- Product: a benchtop analyzer with a waste drawer, opened by hand with up to 50 N. This part is the drawer's visible face and its handle.
- Datum: the bench under the machine's left front corner; x right, y back, z up.
- Drawer tray: its steel front wall, 1 mm thick, has its front face at y 21. It spans x 303–715 and reaches z 96. Screws can be driven from inside the tray.
- The face follows the deck above, whose front edge is an arc through (0, 0), (380, −18) and (760, 0) in x and y. The deck's lower edge is at z 104.
- A fixed-looking neighbour ends at x 261. The face should end with the deck at x 760.
- Three fingers must get a hold near x 510 without a handle that sticks out.
- 150 a year, in white to match the covers.

Milling from ABS plate needs no mould, and the shape suits it: three stacked contours, each following the deck's arc. The face spans z 17 to 103 and starts at x 262, so it clears the deck and its neighbour by 1 mm. The lower tiers step back by 4 and 9 mm.

The handle lies under the top tier. A recess 16 mm high and about 89 mm wide lets the fingers in. A pocket from the back, 65 mm wide and up to z 92, lets them hook up behind a lip about 5 to 7 mm thick. The tray's front wall closes that pocket from behind.

The plate is up to 39 mm thick at the middle of the arc, so two 12 mm deep pockets in the back take out weight. Solid columns remain at x 314, 440 and 704. Each has two M4 threads 13 mm deep for screws from inside the tray, so none shows in front. Six screws share 50 N.

The model, in OpenSCAD:

```openscad
// Wide front.

$fn = 96;
eps = 0.01;

DECK_W = 760;
BOW = 18; // how far the middle of the front stands out
BOW_STEPS = 48;
BAND_X = [161, 261];
DRAWER_TIERS = [[103, 79, 0], [79, 37, 4], [37, 17, 9]]; // top, bottom, set back
DRAWER_BACK_Y = 21;
GRIP_Z = [63, DRAWER_TIERS[0][1]];
GRIP_DEPTH = 8;
GRIP_R = 20;
WIDE_GRIP_X = [484, 541];

// fingers hook up behind the top tier's lip
FINGERS_X = [480, 545];
FINGERS_TOP = 92;
GRIP_LIP = 5;
FRONT_POCKET = 12;

FRONT_SCREWS_X = [314, 440, 704];
FRONT_SCREWS_Z = [57, 69];

function span(pair) = pair[1] - pair[0];

// The bowed front at x, set back by so much.
function bow_y(x, back = 0) =
    let (r = (pow(DECK_W, 2) / 4 + pow(BOW, 2)) / (2 * BOW))
    r - BOW - sqrt(pow(r - back, 2) - pow(x - DECK_W / 2, 2));

// A rectangle between two pairs of sizes, with rounded corners.
module rect(u, v, r) {
    hull()
        for (x = [u[0] + r, u[1] - r], y = [v[0] + r, v[1] - r])
            translate([x, y]) circle(r);
}

// Cuts an x, z profile into the back of the drawer front, toward -y.
module from_back(depth) {
    translate([0, DRAWER_BACK_Y + eps, 0])
        rotate([90, 0, 0])
            linear_extrude(depth + eps) children();
}

// A plan between two x, with the bowed front and its two front corners rounded.
module bowed(x, rear, back, r) {
    intersection() {
        offset(r) offset(delta = -r)
            polygon(concat(
                [for (i = [0:BOW_STEPS])
                    let (v = x[0] + span(x) * i / BOW_STEPS) [v, bow_y(v, back)]],
                [[x[1], rear + 2 * r], [x[0], rear + 2 * r]]
            ));
        translate([0, -2 * BOW]) square([DECK_W + 1, rear + 2 * BOW]);
    }
}

// The plan of a recessed grip.
module grip(x) {
    hull()
        for (v = x)
            translate([v, bow_y(v, DRAWER_TIERS[1][2] + GRIP_DEPTH - GRIP_R)])
                circle(GRIP_R);
}

// The pocket behind a grip's lip
module finger_room(x) {
    from_back(DRAWER_BACK_Y - round(max(bow_y(x[0]), bow_y(x[1])) + GRIP_LIP))
        rect(x, [GRIP_Z[0], FINGERS_TOP], 6.5);
}

// Pockets and tapped holes in the back of a drawer front.
module front_back(screws_x) {
    from_back(FRONT_POCKET)
        for (i = [0:len(screws_x) - 2])
            rect([screws_x[i] + 12, screws_x[i + 1] - 12], [26, 95], 7);
    from_back(13)
        for (x = screws_x, z = FRONT_SCREWS_Z)
            translate([x, z]) circle(d = 4);
}

difference() {
    // each tier runs up inside the wider ones above it
    for (tier = DRAWER_TIERS) {
        bottom = tier[1];
        back = tier[2];
        translate([0, 0, bottom])
            linear_extrude(DRAWER_TIERS[0][0] - bottom)
                bowed([BAND_X[1] + 1 + back, DECK_W - back], DRAWER_BACK_Y, back, 2);
    }
    // only below the top tier, which stays whole as the lip
    translate([0, 0, GRIP_Z[0]])
        linear_extrude(span(GRIP_Z)) grip(WIDE_GRIP_X);
    front_back(FRONT_SCREWS_X);
    finger_room(FINGERS_X);
}
```
